A mesh guard covers the rotating cranks at the back of a test stand, and its frame must stand 44 mm off the posts so that fingers through the mesh stay clear. Four of these parts, one at each corner, hold that distance. An M6 screw runs through the 20 mm guard frame and this part into a 6.5 mm wide slot in the post. The guard's sheet side passes 11.7 mm outboard of the screw's axis. The screw pulls with about 6 kN. That makes 48 parts a year.

A screw that spans 44 mm of air needs a stiff tube round it, or tightening would bend the guard's frame. I turn a plain sleeve from aluminium bar, 44 mm long, bored 6.6 mm for the M6 screw and anodised black.

The outside diameter has two limits. It must bridge the 6.5 mm slot and rest on the metal at both sides, and it must stay inside the guard's sheet. At 18 mm it covers 5.75 mm beyond each edge of the slot and leaves 2.7 mm to the sheet.

The screw's 6 kN on 220 mm² of section gives 27 MPa. Both ends are faced square, because they set the guard's distance; the edges have a 0.5 mm chamfer outside.

The part in CadQuery (millimetres):

```python
"""Guard pillar."""

import cadquery as cq

CLEAR = {3: 3.4, 4: 4.5, 5: 5.5, 6: 6.6, 8: 9, 10: 11}
LEAD_IN = 0.5
GUARD_OFF = 44

result = (
    cq.Workplane("XY")
    .circle(18 / 2)
    .circle(CLEAR[6] / 2)
    .extrude(GUARD_OFF)
    .faces("|Z")
    .edges(cq.selectors.RadiusNthSelector(1))
    .chamfer(LEAD_IN)
    .faces("|Z")
    .edges(cq.selectors.RadiusNthSelector(0))
    .chamfer(0.3)
)
```
